A palletising gripper holds boards and cartons with 33 of these suction cups, 13,200 a year. Each must take up at least 15 mm of height difference and hold 10.9 N at 0.25 bar below atmosphere; the vacuum can reach 0.8 bar. Its seat, on the cup's axis, is a 12 mm hole through a 2.5 mm plastic floor, chamfered 0.5 mm below, with a free space of 20 x 16 mm and 5.5 mm high above it. The floor's underside is flat around the hole. The nearest neighbouring cups stand 48 mm away, axis to axis. A worn cup is changed by hand, without tools, and air leaves upward through the seat.

Height differences of 15 mm call for a bellows, and silicone of 55 Shore A is soft enough to fold and to seal on board. It is moulded in a split tool round a core. The folds inside are nearly half as wide again as the waists, so the cup must stretch to come off the core. The lip's sealing face lies wholly on the core, clear of the parting line.

Lip and folds are about 43 mm wide, which leaves 5 mm to the next cup. The cup stands 41.3 mm below its seat, and I expect about 20 mm of stroke before the folds stack; this needs a test. The fold walls are thin, while the top cone thickens to about 5 mm toward the neck, so that it stands under vacuum and the folds stack against it.

The 12.2 mm stem fills the 12 mm hole. A 13.4 mm bead above the floor holds it, and its tapered tip helps it in when wetted.

The part in FreeCAD (millimetres):

```python
"""Cup. z counts upward from the lip's sealing face; the underside of the seat's floor lies at CUP_H."""

import math

import FreeCAD as App
import Part
from FreeCAD import Vector

SPONGE_GAP = 1.3
BODY_Z = 51
STRIP_H = 8
WELL_FLOOR = 2.5
SEAT_D = 12
CUP_D, LIP_T, FOLD_TIP_D, WAIST_D, NECK_D, CUP_WALL = 43, 1, 46, 30, 18, 2.2  # nominal size 40; folds before rounding; the wall is measured radially
FOLD_ZS, WAIST_ZS, NECK_Z = (9.5, 25), (4.2, 17), 35
THROAT_D, THROAT_Z = 13, 30  # the top cone thickens toward the neck; it stands under vacuum, and the folds stack against it
STEM_D, BEAD_D, BEAD_H, CUP_BORE = 12.2, 13.4, 5, 7  # plug-in stem, wetted with soapy water for fitting
FILM_T = 0.3
TAPE_T = 0.1
FILM_Z = -TAPE_T - FILM_T
STRIP_Z = BODY_Z + FILM_Z - SPONGE_GAP
CUP_H = STRIP_Z - STRIP_H


def outline(points):
    """A face through corners (u, v) or (u, v, radius)."""
    corners = [Vector(p[0], 0, p[1]) for p in points]
    bends = []  # points where each corner begins and ends, with the arc's middle between them
    for i, p in enumerate(points):
        corner = corners[i]
        if len(p) < 3:
            bends.append((corner,))
            continue
        radius = p[2]
        back = (corners[i - 1] - corner).normalize()
        ahead = (corners[(i + 1) % len(corners)] - corner).normalize()
        half = back.getAngle(ahead) / 2
        setback = radius / math.tan(half)
        inward = (back + ahead).normalize()
        middle = corner + inward * (radius / math.sin(half) - radius)
        bends.append((corner + back * setback, middle, corner + ahead * setback))

    edges = []
    for i, bend in enumerate(bends):
        edges.append(Part.LineSegment(bends[i - 1][-1], bend[0]).toShape())
        if len(bend) == 3:
            edges.append(Part.Arc(*bend).toShape())
    return Part.Face(Part.Wire(edges))


def turned(points):
    """Revolves corners (radius, z) about z."""
    return outline(points).revolve(Vector(0, 0, 0), Vector(0, 0, 1), 360)


def cup_outside():
    """Corners of the cup's outer skin, from the lip's edge to the stem's tip."""
    lip, crest, waist = CUP_D / 2, FOLD_TIP_D / 2, WAIST_D / 2
    bead = CUP_H + WELL_FLOOR
    return [
        (lip, 0), (lip, LIP_T), (waist, WAIST_ZS[0], 0.6), (crest, FOLD_ZS[0], 2.4), (waist, WAIST_ZS[1], 1), (crest, FOLD_ZS[1], 2.6),
        (NECK_D / 2, NECK_Z, 3), (NECK_D / 2, CUP_H), (STEM_D / 2, CUP_H), (STEM_D / 2, bead),
        (BEAD_D / 2, bead), (BEAD_D / 2, bead + 0.8), (SEAT_D / 2 - 0.5, bead + BEAD_H),
    ]


def cup_inside():
    """Corners of its inner skin, from the lip to the stem's tip"""
    crest, waist = FOLD_TIP_D / 2 - CUP_WALL, WAIST_D / 2 - CUP_WALL
    return [
        (CUP_D / 2 - 1, 0), (waist, WAIST_ZS[0] - 0.2, 1.8), (crest, FOLD_ZS[0], 1), (waist, WAIST_ZS[1], 2.4), (crest, FOLD_ZS[1], 1),
        (THROAT_D / 2, THROAT_Z, 2), (THROAT_D / 2, NECK_Z, 3), (CUP_BORE / 2, CUP_H - 1, 3), (CUP_BORE / 2, CUP_H + WELL_FLOOR + BEAD_H),
    ]


cup = turned(cup_outside() + cup_inside()[::-1])

result = cup
Part.show(result)
```
